- Carries a 50 mm chuck at the front of a small rotary axis and a belt pulley at its rear.
- Datum: x = 0 at the headstock's rear face; its front face is at x = 52, with a 28 mm hole.
- Bearings: 15 mm bores, inner rings at x 0.4 to 9.4 and 40.5 to 49.5. Only the inner rings, 20.4 mm across, may be touched.
- An M15 x 1 locknut at x -14.7 to -6.1 clamps them through spacers.
- Pulley: 12 mm bore, x -39 to -16.2, with two set screws 90 degrees apart at x -33.5.
- Chuck: rear face at x = 56.5, then a 15 mm register 4 mm deep and an M14 x 1 thread. Jaw teeth pass at x = 70.4.
- Loads: 2.1 N m and a side pull of 73 N from the belt, at x = -22.5; 100 N sideways at x = 99.
- The chuck goes on with 20 N m, and the spindle must be held from behind for that.
- 1,000 a year; nothing may reach behind x = -60.

Every diameter that locates something must run true to the others. The spindle is therefore turned from C45 bar, then its journals, seats and collar are ground in one holding between centres.

Toward the tail no seat is larger than the one before it, so bearings, nut and pulley all slide on from behind. The journals are 15.005 mm for a light press fit, with a 14.6 mm waist between them that the front bearing passes freely. A 20 mm shoulder touches only the front inner ring. The 30 mm collar, 4 mm thick, gives the chuck its face and stays 0.5 mm clear of the headstock.

The side load bends the weakest section ahead of the bearings, the 12.5 mm relief behind the nose's thread, by 100 N x 39 mm / 192 mm³ = 20 MPa. The tail is a 10 mm hexagon, 7 long, behind the pulley. Tightening the chuck twists it to about 100 MPa, reckoned on its 10 mm inscribed circle.

Two flats, 0.5 deep, take the pulley's set screws and keep their burrs below the seat. The nose ends at x = 70, just short of the jaw teeth.

CAD program (CadQuery, mm):

```python
"""Spindle, built along z: z here is the brief's x, from the same zero, with the nose upward."""

import math
import cadquery as cq

LEAD_IN, DEBURR = 0.5, 0.3  # chamfers of seats, and of small holes and turned edges
BLOCK_L = 52
BEARING_W = 9
LIP_T = 2.5
SEAT_L = BLOCK_L - LIP_T
COLLAR_D, COLLAR_GAP, COLLAR_L = 30, 0.5, 4
COLLAR_X = BLOCK_L + COLLAR_GAP
CHUCK_X = COLLAR_X + COLLAR_L
SHOULDER_D = 20  # bears on the inner ring alone
JOURNAL_D, JOURNAL_OVER = 15.005, 2  # 15 k5, each seat a little longer than its ring
WAIST_D, RAMP_L = 14.6, 1  # between the journals, and the ramps that lead onto them
REGISTER_D = 15
REGISTER_L = 3.5
REGISTER_FIT = 0.015
NOSE_D, NOSE_L = 14, 13.5  # M14 x 1 lathe-chuck nose, up to the jaws' teeth
RELIEF_W = 1.5
RELIEF_DEPTH = 0.75
NUT_D = 15
NUT_RELIEF_X = -3.5
PULLEY_BORE, SEAT_FIT, FLAT_DEPTH, FLAT_L = 12, 0.015, 0.5, 16
TAIL_HEX, TAIL_HEX_L = 10, 7  # a socket or spanner holds the spindle here while the locknut or the chuck is turned
CENTRE_D = 3  # centre holes
BELT_X, FACE_W = -22.5, 11
FLANGE_T = 1.2
RIM_H = 0.8
DISH_DEPTH = 1.2
RIM_Z = FACE_W / 2 + FLANGE_T + RIM_H
DISH_Z = RIM_Z - DISH_DEPTH
LARGE_HUB_END = -16.5
SET_ANGLES = (0, 90)  # the two set screws in the pulley's hub
SEAT_X, TAIL_X = BELT_X + DISH_Z, BELT_X + LARGE_HUB_END - TAIL_HEX_L


def spindle_front():
    """The spindle's outline from the nose's tip back to the collar, as (radius, z)."""
    tip, register, root = CHUCK_X + NOSE_L, CHUCK_X + REGISTER_L, NOSE_D / 2 - RELIEF_DEPTH
    seat = (REGISTER_D - REGISTER_FIT) / 2
    return [(root, tip), (NOSE_D / 2, tip - RELIEF_DEPTH), (NOSE_D / 2, register + RELIEF_W), (root, register + RELIEF_W), (root, register),
            (seat - DEBURR, register), (seat, register - DEBURR), (seat, CHUCK_X), (COLLAR_D / 2 - DEBURR, CHUCK_X), (COLLAR_D / 2, CHUCK_X - DEBURR)]


def spindle_rear():
    """The spindle's outline from the tail forward to the collar, as (radius, z)."""
    seat, root, journal, waist = (PULLEY_BORE - SEAT_FIT) / 2, NUT_D / 2 - RELIEF_DEPTH, JOURNAL_D / 2, WAIST_D / 2
    rear_end, front_start = BEARING_W + JOURNAL_OVER, SEAT_L - BEARING_W - JOURNAL_OVER
    return [(seat - LEAD_IN, TAIL_X), (seat, TAIL_X + LEAD_IN), (seat, SEAT_X), (root, SEAT_X), (NUT_D / 2, SEAT_X + RELIEF_DEPTH),
            (NUT_D / 2, NUT_RELIEF_X - RELIEF_W), (root, NUT_RELIEF_X - RELIEF_W), (root, NUT_RELIEF_X),
            (journal - DEBURR, NUT_RELIEF_X), (journal, NUT_RELIEF_X + RAMP_L), (journal, rear_end),
            (waist, rear_end + RAMP_L), (waist, front_start - RAMP_L), (journal, front_start), (journal, SEAT_L),
            (SHOULDER_D / 2, SEAT_L), (SHOULDER_D / 2, COLLAR_X), (COLLAR_D / 2 - DEBURR, COLLAR_X), (COLLAR_D / 2, COLLAR_X + DEBURR)]


tip, centre = CHUCK_X + NOSE_L, CENTRE_D / 2 / math.tan(math.radians(30))
spindle = (
    cq.Workplane("XZ")
    .polyline([(0, TAIL_X + centre), (CENTRE_D / 2, TAIL_X), *spindle_rear(),
               *spindle_front()[::-1], (CENTRE_D / 2, tip), (0, tip - centre)])
    .close()
    .revolve(360, (0, 0), (0, 1))
)

around_hex = (
    cq.Workplane("XY", origin=(0, 0, TAIL_X))
    .circle(PULLEY_BORE)
    .polygon(6, TAIL_HEX / math.cos(math.radians(30)))
    .extrude(TAIL_HEX_L)
    .rotate((0, 0, 0), (0, 0, 1), 30)
)
spindle = spindle.cut(around_hex)

# flats for the set screws
flat = (
    cq.Workplane("XY")
    .box(2, PULLEY_BORE, FLAT_L, centered=(False, True, False))
    .translate((PULLEY_BORE / 2 - FLAT_DEPTH, 0, TAIL_X))
)
for angle in SET_ANGLES:
    spindle = spindle.cut(flat.rotate((0, 0, 0), (0, 0, 1), angle))

result = spindle
```
